We need the insulator for a 6 kV bushing in a flameproof wall, three a transformer and 900 a year. It keeps 110 mm of surface between live metal and the steel sleeve at either end.

Take z = 0 at the wall's outer face. The sleeve reaches from z = -40 to 32 mm. Its bore is 48 mm up to a step at z = 4, and 57.9 mm beyond. A screwed ring with a 48 mm bore presses from z = 20 toward the step, with 1 mm cushions at both faces. Cement fills the gap in the 48 mm bore.

A liner of 15 mm diameter is potted down the middle, with 1.5 mm of resin round it. The stud inside carries a cross pin, 5 mm thick and 35 mm long, that must be kept from turning at the inner end. Metal caps of 40 mm sit on both ends. Pressure reaches 1.5 MPa; the air is hot.

Hot, damp surfaces at 6 kV suit glazed porcelain, which doesn't track. The shape is turned before firing and ground only where it is clamped.

The shank is 44 mm in diameter, which leaves 2 mm for cement, and has an 18 mm bore for liner and resin. It stands 90 mm out of the sleeve at each end, 252 mm in all. Four round grooves of 5 mm radius at each end add about 23 mm of surface, for some 113 mm. They leave 8 mm of wall.

A collar, 55 mm across and 14 mm thick, sits between the cushions. The pressure's thrust of 2.7 kN on a 48 mm circle presses it with under 5 MPa, and the cement carries none of it.

Two crossed slots, 6 mm wide and 8 mm deep, take the pin at the inner end. With two, the stud turns 45 degrees at most to find one. About 110 mm of surface remains from the pin. The outer rims of both ends are rounded by 2 mm, as sharp ones chip. The lips of the grooves, slots and bore are still drawn sharp; they must be rounded by 0.3 mm before firing, which costs about 1 mm of surface at each end. From the pin that would leave some 109 mm, which is too little, so the grooves must also grow to 5.5 mm radius. This gives back 2.3 mm, for some 111 mm from the pin, and leaves 7.5 mm of wall.

CAD program (build123d, mm):

```python
"""HV porcelain."""

from build123d import *

SLEEVE_L = 40
SLEEVE_HEAD = 32
SLEEVE_STEP = 4
RING_T = 12
SHANK_D, COLLAR_D, GROOVE_PITCH, GROOVE_R, PORCELAIN_R = 44, 55, 18, 5, 2
GASKET_T = 1
POTTING_T = 1.5
LINER_T = 1.5
KEY_SLOT = (6, 8)
HV_M = 12
HV_REACH = 90
HV_GROOVES = 4
RING_Z = SLEEVE_HEAD - RING_T
ON = (Align.CENTER, Align.CENTER, Align.MIN)


def centred(count, pitch):
    return [(k - (count - 1) / 2) * pitch for k in range(count)]


def liner_d(m):
    return m + 2 * LINER_T


m = HV_M
reach = HV_REACH
grooves = HV_GROOVES
stock = 0

low, high = -SLEEVE_L - reach, SLEEVE_HEAD + reach
with BuildPart() as insulator:
    with Locations((0, 0, low)):
        Cylinder(SHANK_D / 2, high - low, align=ON)
    fillet(insulator.edges().filter_by(GeomType.CIRCLE), PORCELAIN_R)
    with Locations((0, 0, (SLEEVE_STEP + RING_Z) / 2)):
        Cylinder(COLLAR_D / 2, RING_Z - SLEEVE_STEP - 2 * (GASKET_T - stock))
    with Locations(*[(0, 0, middle + z) for middle in (low + reach / 2, high - reach / 2) for z in centred(grooves, GROOVE_PITCH)]):
        Torus(SHANK_D / 2, GROOVE_R, mode=Mode.SUBTRACT)
    Hole(liner_d(m) / 2 + POTTING_T)
    with Locations(*[Location((0, 0, low), (0, 0, turn)) for turn in (0, 90)]):
        Box(COLLAR_D, *KEY_SLOT, align=ON, mode=Mode.SUBTRACT)

result = insulator.part
```
